The drone's video processor gives off 0.6 W from a face only 10 mm square, which looks down at vents in the hull's floor. This piece carries its heat out to the moving air.

It rests on two ribs whose tops are 0.9 mm below the processor. Between piece and processor goes a soft thermal pad, 10 x 10 mm and 0.5 mm thick when free, that works best squeezed by a fifth. Each rib has a 1.3 mm peg, 8.2 mm either side of the processor's centre, standing 0.7 mm high.

The vents are four slots, 18 mm long, spread over 13 mm under the processor. Room around the centre is 22 mm across the ribs and 23 mm along them. The piece is laid in by hand, and the circuit board above then presses it down. Needed: 100,000 a year.

The height leaves little choice: 0.9 mm less a pad squeezed to 0.4 mm gives a plate 0.5 mm thick. Aluminium 5052-H32 conducts well enough at that thickness. Half the heat, 0.3 W, over 5 mm of a section 22 x 0.5 mm warms it by about 1 K, so the whole plate works.

The outline is 20 x 22 mm, nearly all the room. That is 440 mm² facing the vents, against the processor's 100 mm². It also covers all four slots, so rising air has to pass along the plate.

Two 1.5 mm holes drop over the 1.3 mm pegs and locate it, and the board above holds it down, so it needs no screws. The metal beside each hole is 1 mm wide, twice the thickness, enough for clean piercing. Corners have a 2 mm radius. The plate is pierced and blanked in one stroke, then tumbled so that no burr cuts the pad.

The part in build123d (millimetres):

```python
"""Heat spreader."""

from functools import cache
from build123d import *

SPREADER = (20, 22, 0.5)
SPREADER_R = 2
PEG_D = 1.3
PEG_X = 8.2
SPREADER_HOLES = [(PEG_D + 0.2, (s * PEG_X, 0)) for s in (1, -1)]  # diameter and place


@cache
def slab(size, corner=0.5):
    with BuildPart() as plate:
        with BuildSketch():
            RectangleRounded(size[0], size[1], corner)
        extrude(amount=size[2])
    return plate.part


@cache
def make_heat_spreader():
    with BuildPart() as spreader:
        add(slab(SPREADER, SPREADER_R))
        for d, at in SPREADER_HOLES:
            with Locations(at):
                Hole(d / 2)
    return spreader.part


result = make_heat_spreader()
```
